At both ends of a servo motor's stator, something must carry each coil round the end of its tooth and keep it off the iron. Use one part for both ends: 24 a motor, 144,000 a year.

Take the stack's end face as datum, with distances out from the shaft axis along the tooth. The tooth is 11 mm wide and its coil lies between 39.5 and 53.5 mm. There is a 2.5 mm hole at 56 mm for locating. The end turns pile up 3.6 mm deep at the inner side and 6.9 mm at the outer. The next tooth stands 30° away, and a winding needle needs a 3 mm lane between neighbours.

At the rear end, the wire's two ends are wrapped on 0.8 mm square pins, 55 mm out and 4 mm to each side. A circuit board then drops over the pins and must rest on something clear of the wraps, which are 2.4 mm high. The winding runs hot, to class F.

The part is a saddle between two cheeks, moulded in PBT-GF30 V0, which is stiff under wire tension and flame retardant. The saddle is as wide as the tooth and 3.5 mm high, with rounded edges for the wire. It is hollow underneath, to keep its walls at about 1.2 to 1.8 mm.

The cheeks hold the turns in. The inner one is 8.5 mm high against 7.1 mm of saddle and wire, the outer one 11.5 against 10.4. The inner cheek is 17 mm wide, which leaves 3.4 mm to its neighbour for the needle.

Two bosses, 8.5 mm high, take the pins in 1 mm round holes, where only the corners of the square wire bite. The outer cheek is notched over each boss to let the wire out. The board rests on that cheek, 3 mm above the bosses, so the 2.4 mm wraps stay clear.

A tapered peg, 2.4 mm at its root, locates the part in the stack.

CAD program (CadQuery, mm):

```python
"""Tooth insulator. A saddle for the coil between two cheeks, with a peg for the yoke and two bosses for the coil's pins."""

import math

import cadquery as cq

TOOTH_W = 11
SHOE_BACK = 39.5
YOKE_FACE = 53.5
PEG_AT, PEG_HOLE = 56, 2.5
SADDLE_H, CHEEK_T, INNER_CHEEK_H, OUTER_CHEEK_H = 3.5, 1.2, 8.5, 11.5
INNER_CHEEK_W, OUTER_CHEEK_W = 17, 24
COIL_PIN_AT = (55, 4)
COIL_PIN_D = 1
COIL_PIN_SEAT = 4
PIN_BOSS_D = 3.2
PIN_BOSS_H = 8.5
COIL_PIN_PAIR = [(COIL_PIN_AT[0], way * COIL_PIN_AT[1]) for way in (-1, 1)]

part = (
    cq.Workplane("XY")
    .center((SHOE_BACK + YOKE_FACE) / 2, 0)
    .rect(YOKE_FACE - SHOE_BACK + CHEEK_T, TOOTH_W)
    .extrude(SADDLE_H, taper=1)
    .faces(">Z")
    .edges("<Y or >Y")
    .fillet(1)
)
for x, width, height in ((SHOE_BACK - CHEEK_T / 2, INNER_CHEEK_W, INNER_CHEEK_H), (YOKE_FACE + CHEEK_T / 2, OUTER_CHEEK_W, OUTER_CHEEK_H)):
    part = part.union(cq.Workplane("XY").center(x, 0).rect(CHEEK_T, width).extrude(height, taper=0.6))

# The wire's ends leave through a notch over each boss
notch_low = PIN_BOSS_D / 2
notch_high = notch_low + (OUTER_CHEEK_H - PIN_BOSS_H) * math.tan(math.radians(2))
for x, y in COIL_PIN_PAIR:
    boss = cq.Solid.makeCone(PIN_BOSS_D / 2 + 0.1, PIN_BOSS_D / 2, PIN_BOSS_H, pnt=cq.Vector(x, y, 0))
    notch = (
        cq.Workplane("YZ", origin=(x - PIN_BOSS_D, y, 0))
        .polyline([
            (-notch_low, PIN_BOSS_H),
            (notch_low, PIN_BOSS_H),
            (notch_high, OUTER_CHEEK_H),
            (-notch_high, OUTER_CHEEK_H),
        ])
        .close()
        .extrude(2 * PIN_BOSS_D)
    )
    part = part.union(cq.Workplane(obj=boss)).cut(notch)
part = part.cut(
    cq.Workplane("XY", origin=(0, 0, PIN_BOSS_H - COIL_PIN_SEAT))
    .pushPoints(COIL_PIN_PAIR)
    .circle(COIL_PIN_D / 2)
    .extrude(COIL_PIN_SEAT)
)

part = part.union(cq.Workplane("XY").center(PEG_AT, 0).rect(4, 4).extrude(CHEEK_T, taper=1))
peg = cq.Solid.makeCone(PEG_HOLE / 2 - 0.15, PEG_HOLE / 2 - 0.05, 2.5, pnt=cq.Vector(PEG_AT, 0, -2.5))
part = part.union(cq.Workplane(obj=peg))

hollow = (
    cq.Sketch()
    .rect(YOKE_FACE - SHOE_BACK - 1, TOOTH_W - 2 * CHEEK_T - 0.4)
    .vertices()
    .fillet(1)
)
part = part.cut(
    cq.Workplane("XY", origin=((SHOE_BACK + YOKE_FACE) / 2, 0, 0))
    .placeSketch(hollow)
    .extrude(SADDLE_H - CHEEK_T, taper=2)
)

result = part
```
